Design the upper half of the clamp that holds a drone's arm tube at its root.

Datum: the tube's axis, at the middle of the clamp; x runs along the tube. The tube is 32 mm across, with a 3.2 mm hole in its top at the datum for a screw that keeps it from sliding or turning. The lower half ends 0.4 mm below the axis and has tapped M4 holes at (0, ±20.5). A body plate lies flat 20 mm above the axis. It has M3 clearance holes at (±19, ±20.5) and (0, 0), and 8 mm holes over the M4 positions for screw heads.

The worst load is 120 N upward on the arm, 593 mm outboard of the datum. Expect spray mist and washing. Six go into each machine, 1,800 a year.

The load makes 120 N x 593 mm = 71 N m at the clamp, so the cap needs length and a stiff back. It is 50 mm long and 49 mm wide, with 4 mm of metal between tube and plate.

The section is constant, which suits an extruded 6063 profile, sawn to length, drilled, tapped and anodised. At 1,800 a year this avoids milling a 32 mm half bore in each piece. Two 5 mm holes run through the profile's thick upper corners and take out metal there.

The lower face stops 0.4 mm above the axis. With the other half's 0.4 mm, this leaves a 0.8 mm slit, so the M4 screws grip the tube before the halves touch. Their holes are 4.5 mm clear. Four M3 threads take the plate's screws, and a fifth in the middle guides the limit screw into the tube.

CAD program (FreeCAD, mm):

```python
"""Root cap."""

import FreeCAD as App
import Part
from FreeCAD import Vector

M4_CLEAR = 4.5
PLATE_GAP = 40
PLATE_IN = PLATE_GAP / 2
SADDLE_L = 50
SADDLE_W = 49
SADDLE_SLIT = 0.8
SADDLE_SCREWS = [(x, y) for x in (-19, 19) for y in (-20.5, 20.5)]
PINCH_SCREWS = [(0, y) for _, y in SADDLE_SCREWS[:2]]
SADDLE_VOID_D, SADDLE_VOID = 5, (13.5, 16)
INNER_D = 32


def rods(points, d, start, end):
    """Cylinders along Z, from start to end."""
    return [Part.makeCylinder(d / 2, end - start, Vector(x, y, start)) for x, y in points]


ORIGIN = [(0, 0)]


def root_clamp():
    block = Part.makeBox(
        SADDLE_L, SADDLE_W, PLATE_IN - SADDLE_SLIT / 2,
        Vector(-SADDLE_L / 2, -SADDLE_W / 2, SADDLE_SLIT / 2),
    )
    long_edges = [e for e in block.Edges if abs(e.BoundBox.XLength - SADDLE_L) < 0.01]
    block = block.makeFillet(1, long_edges)

    start, along = -SADDLE_L / 2, Vector(1, 0, 0)
    bores = [Part.makeCylinder(INNER_D / 2, SADDLE_L, Vector(start, 0, 0), along)]
    for y in (SADDLE_VOID[0], -SADDLE_VOID[0]):
        bores.append(
            Part.makeCylinder(SADDLE_VOID_D / 2, SADDLE_L, Vector(start, y, SADDLE_VOID[1]), along)
        )
    return block.cut(bores)


cap = root_clamp()
cap = cap.cut(rods(SADDLE_SCREWS + ORIGIN, 3, 0, PLATE_IN))  # M3; the middle one takes the limit screw
cap = cap.cut(rods(PINCH_SCREWS, M4_CLEAR, 0, PLATE_IN))

result = cap.removeSplitter()
Part.show(result)
```
